Under each battery of a stratospheric gondola lies a heater mat, and between the mat and the cold metal floor of the battery box goes this part.

- Wall linings leave a floor space of 346 x 168 mm.
- Two M8 rods rise through the floor, 160 mm either side of the middle. Each has a nut on the floor, 15 mm over its corners and 7 mm high, already tight when this part goes in from above.
- The mat, 300 x 168 x 1.5 mm, is bonded on top. Its lead leaves level through a 19 mm bore in the box's rear wall, centred 25.8 mm above the floor.
- The battery weighs 30 kg on 306 x 168 mm, and the shock is 10 g.
- It should lose no more than 3 W downward with the battery 30 K warmer than the floor.
- 8 a year.

Heat sets the thickness. Rigid closed-cell foam conducts about 0.035 W/m K, so 25 mm over 0.346 x 0.168 m loses 0.035 x 0.058 x 30 / 0.025 = 2.4 W. At 20 mm it would be just over 3. The 25 mm also puts the mat's middle at 25.8 mm, level with the bore for its lead.

The foam must carry the battery too: 2,940 N on 0.051 m2 is 57 kPa at 10 g. That calls for a rigid grade and rules out soft packing foam.

The pad fills its space, 346 x 168 mm, so no cold gap is left at the edges. Two 20 mm holes drop over the rods and clear the nuts by 2.5 mm all round. The shape is flat, so it is cut from sheet by water jet. A laser is ruled out: through 25 mm it melts or chars rigid foam and can set it alight, and PVC grades give off hydrogen chloride.

The model, in CadQuery:

```python
"""Floor pad."""

import cadquery as cq

BATTERY = (306, 168, 220)
BATTERY_ROOM = (346, BATTERY[1], 32)  # inside the lining, and over the battery
PAD_T = 25
PAD_HOLE = 20
BATTERY_BOLTS = 160

ROD_SPOTS = [(way * BATTERY_BOLTS, 0) for way in (-1, 1)]


def make_floor_pad():
    return (
        cq.Workplane("XY")
        .rect(*BATTERY_ROOM[:2])
        .pushPoints(ROD_SPOTS)
        .circle(PAD_HOLE / 2)
        .extrude(PAD_T)
    )


result = make_floor_pad()
```
